Each drive housing of a pipe crawler has one lug at its rear, on which a hinged tow bar swings.
- Datum: the hinge axis. The housing's top face lies 3 mm above it and ends 22 ahead of it. Two M6 threads, 51 and 32 ahead, stand 7.4 from the housing's inner face.
- Hinge: a flanged plastic bush, 12 outside and 7 long with its flange of 18 x 1, entering from the inner side.
- The bar is 22 high. It must rest at 12 degrees below level, on a flat toe 27 to 38 behind the axis, and stop at 90 above.
- A 6 mm pin on the bar's centreline, 13 behind the axis, can serve as a stop.
- Pull: 1 kN to the rear.
- Sewage and grit. 120 a year, for left and right alike.

The lug takes the tether's pull and the knocks of the falling bar, wet and gritty. I mill it from 316, which needs no coating that the stops would wear through.

It is a flat profile, 14.8 mm thick. The foot lies on the housing and the eye hangs behind its end. The pull passes only 3 mm below the joint, so the two M6 screws see 1,000 x 3 = 3 N m of tipping; their clamping carries the rest by friction.

A jaw under the bar, 9 mm thick, catches the toe flat at 12 degrees. An arc slot of 6.2 mm takes the stop pin and ends the upward swing at 90 degrees. It runs 12 degrees past the rest position, so only the jaw bears there.

Between bush and slot 3.9 mm remain. As a clamped beam of 17 mm, loaded over the bush's 6 mm, that bridge sees about 140 MPa at 1 kN. The bush's seat is chamfered from both faces, so the lug fits either side.

The model, in CadQuery:

```python
"""Tow lug. Flat about the pivot: y is up."""

import math
import cadquery as cq

CLEAR = {3: 3.4, 4: 4.5, 5: 5.5, 6: 6.6}
HOUSING_L = 500
HOUSING_H = 60
TOP = HOUSING_H / 2
PIVOT_X = 272
PIVOT_Z = 27
DROOP = 12
TOW_LIFT = 90
LUG_BUSH = (10, 12, 18, 7)
LUG_STOP_R = 13
STOP_D = 6
STOP_SLOT = 6.2
LUG_T = 14.8
LUG_R = 19
LUG_START = 212
LUG_SCREW_X = (221, 240)
LUG_H = PIVOT_Z + LUG_R - TOP
TOE_X = (27, 38)
JAW_T = 9
BAR_H = 22


def rounded(corners, thickness):
    """A plate with its outline through corners (u, v, radius)."""
    plate = cq.Workplane("XY").polyline([c[:2] for c in corners]).close().extrude(thickness)
    for u, v, radius in corners:
        if radius:
            plate = plate.edges(cq.selectors.NearestToPointSelector((u, v, thickness / 2))).fillet(radius)
    return plate


def stop_slot(radius, start, swing, thickness):
    """The arc in which the stop pin swings. The pin meets its upper end; the jaw stops the bar before the pin reaches the lower one."""
    spare = math.degrees((STOP_SLOT - STOP_D) / 2 / radius)
    first, last = start + spare, start + swing - spare
    middle = (first + last) / 2
    inner, outer = radius - STOP_SLOT / 2, radius + STOP_SLOT / 2

    def at(r, angle):
        return r * math.cos(math.radians(angle)), r * math.sin(math.radians(angle))

    return (
        cq.Workplane("XY")
        .moveTo(*at(outer, first))
        .threePointArc(at(outer, middle), at(outer, last))
        .tangentArcPoint(at(inner, last), relative=False)
        .threePointArc(at(inner, middle), at(inner, first))
        .tangentArcPoint(at(outer, first), relative=False)
        .close()
        .extrude(thickness)
    )


def lug_plate():
    back, top = HOUSING_L / 2 - PIVOT_X, TOP - PIVOT_Z
    start, droop = LUG_START - PIVOT_X, math.radians(DROOP)

    def jaw(x):
        """The underside of the bar at rest."""
        return -x * math.tan(droop) - BAR_H / 2 / math.cos(droop)

    tip = TOE_X[1] - 2
    return rounded(
        [
            (start, top, 1),
            (back + 4.5, top, 4.2),
            (back + 4.5, -LUG_R + 6, 2),
            (0, jaw(tip) - JAW_T, 12),
            (tip, jaw(tip) - JAW_T, 2),
            (tip, jaw(tip), 0.5),
            (LUG_R, jaw(LUG_R), 4.2),
            (LUG_R, LUG_R, LUG_R - 1),
            (start, LUG_R, 3),
        ],
        LUG_T,
    )


def lug_slot():
    return stop_slot(LUG_STOP_R, -2 * DROOP, 2 * DROOP + TOW_LIFT, LUG_T)


lug = lug_plate().cut(lug_slot())

# pivot bore, with a lead-in chamfer at both ends
bore = cq.Workplane("XY").circle(LUG_BUSH[1] / 2).extrude(LUG_T)
bush_box = cq.selectors.BoxSelector(
    (-LUG_BUSH[1] / 2 - 1, -LUG_BUSH[1] / 2 - 1, -1),
    (LUG_BUSH[1] / 2 + 1, LUG_BUSH[1] / 2 + 1, LUG_T + 1),
    boundingbox=True,
)
lug = lug.cut(bore).edges("%CIRCLE").edges(bush_box).chamfer(0.3)

# screw holes, down from the top face
screws = (
    cq.Workplane("XZ", origin=(0, LUG_R, LUG_T / 2))
    .pushPoints([(x - PIVOT_X, 0) for x in LUG_SCREW_X])
    .circle(CLEAR[6] / 2)
    .extrude(LUG_H)
)
lug = lug.cut(screws)

result = lug
```
